- One of two carrying handles on the side of a 35 kg floating instrument; ten a year.
- Seat: a flat vertical pad, 120 mm long and 25 mm high, on a round thin-walled hull. Measured from the pad's middle, clear holes for M5 screws lie at 14 and 36 mm to each side, on one horizontal line.
- The screws come from inside the hull and reach 4.7 mm past the pad's face.
- Worst load: the whole weight, 350 N, straight up at the middle of the grip.
- Held by wet hands. It lives in silty water and rubs along concrete walls and ropes, so no sharp edges and nothing that rusts.

Flat bar of 304, 19.05 by 4.76 mm, bent into a closed loop, makes grip and mounting in one piece with no weld. The ends meet at the middle of the back with a 1 mm gap, between the two inner screws.

The bar stands with its width upright, so the lift bends the legs edgewise. The back is loaded harder. Half of 350 N × 38 mm twists each side of it, 6.7 N m, which gives about 55 MPa of shear even if the pad gave no support. Annealed 304 yields in shear near 118.

Four M5 threads go straight through the back. The bar's thickness gives them almost six turns, and no nut is needed outside. Between back and grip there are 33 mm for fingers, and the grip is straight for 86 mm. The legs splay, and the back stays flat for almost 11 mm beyond the outer screws' holes. Polishing takes off the edges.

The model, in build123d:

```python
"""Handle."""

from build123d import *

PLATE_3_16 = 4.76
HANGING = (Align.CENTER, Align.CENTER, Align.MAX)
HANDLE_BAR, HANDLE_BEND_R, HANDLE_SEAM = (PLATE_3_16, 19.05), 8, 1  # flat bar; radius on the centre line
HANDLE_REACH, HANDLE_GRIP, HANDLE_BASE = 38, 98, 120  # between the centre lines' corners
HANDLE_SCREWS = (-36, -14, 14, 36)


def handle_line():
    x = HANDLE_BAR[0] / 2
    half = [(x, HANDLE_SEAM / 2), (x, HANDLE_BASE / 2), (x + HANDLE_REACH, HANDLE_GRIP / 2)]
    with BuildLine() as line:
        FilletPolyline(*half, *[(x, -y) for x, y in reversed(half)], radius=HANDLE_BEND_R)
    return line.line


with BuildPart() as handle:
    with BuildSketch():
        trace(handle_line().edges(), line_width=HANDLE_BAR[0])
    extrude(amount=HANDLE_BAR[1] / 2, both=True)
    with Locations(Plane.YZ.offset(HANDLE_BAR[0])), Locations(*[(y, 0) for y in HANDLE_SCREWS]):
        Cylinder(5 / 2, HANDLE_BAR[0], align=HANGING, mode=Mode.SUBTRACT)

result = handle.part
```
